Four motor leads come up through the middle of a robot's turret. They need a fixed hold above the opening, so that no twist or weight reaches their plugs.

The hold is a bought clamp block, 74 × 28 mm and 39 deep, with two M6 screws at ±30 mm along its length. Take its centre as datum. The nearest structure is an upright iron wall whose face is level with the clamp's back. The wall's edge is 43 mm from the datum, along the clamp's length, and the metal carries on well beyond; it can be drilled and tapped from 60 mm outward. The clamp hangs on the wall's side of that plane, beside the edge.

The leads weigh little; allow 100 N for a fitter's pull in any direction. The air is dusty, with occasional splash. 300 a year.

The clamp's back and the wall's face lie in one plane, so a flat strip joins them without a bend. It is laser cut from 6 mm S235, tapped in a jig and zinc plated.

The strip is 146 mm long and as wide as the clamp, 28 mm, with 5 mm corners. Two M6 threads at ±30 mm take the clamp's screws, and the 6 mm plate gives them a full diameter of thread, so no nuts are needed behind.

Two 6.6 mm holes at 68 and 96 mm from the datum fix it to the wall. Two screws in line keep it from turning, and the nearer one is 25 mm inside the wall's edge.

A pull of 100 N at the clamp, away from the wall, bends the strip most at the nearer screw, with 100 × 68 = 6,800 N mm. On 28 × 6 mm, less the 6.6 mm hole, that is 53 MPa.

CAD program (CadQuery, mm):

```python
"""Lead bracket."""

import cadquery as cq

CLEARANCE = {3: 3.4, 4: 4.5, 5: 5.5, 6: 6.6, 8: 9, 10: 11, 12: 13.5, 16: 17.5, 20: 22}

CLAMP_SCREWS = [(-30, 0), (30, 0)]
LEAD_BRACKET_POINTS = [(68, 0), (96, 0)]

BRACKET_THICKNESS = 6
CLAMP = (74, 28, 39)

first, last = CLAMP_SCREWS[0][0] - 10, LEAD_BRACKET_POINTS[-1][0] + 10
bracket = (
    cq.Workplane("XY")
    .box(last - first, CLAMP[1], BRACKET_THICKNESS, centered=(True, True, False))
    .translate(((first + last) / 2, 0, 0))
    .edges("|Z")
    .fillet(5)
    .faces(">Z")
    .workplane(origin=(0, 0, 0))
    .pushPoints(LEAD_BRACKET_POINTS)
    .hole(CLEARANCE[6])
    .faces(">Z")
    .workplane(origin=(0, 0, 0))
    .pushPoints(CLAMP_SCREWS)
    .hole(6)
)

result = bracket
```
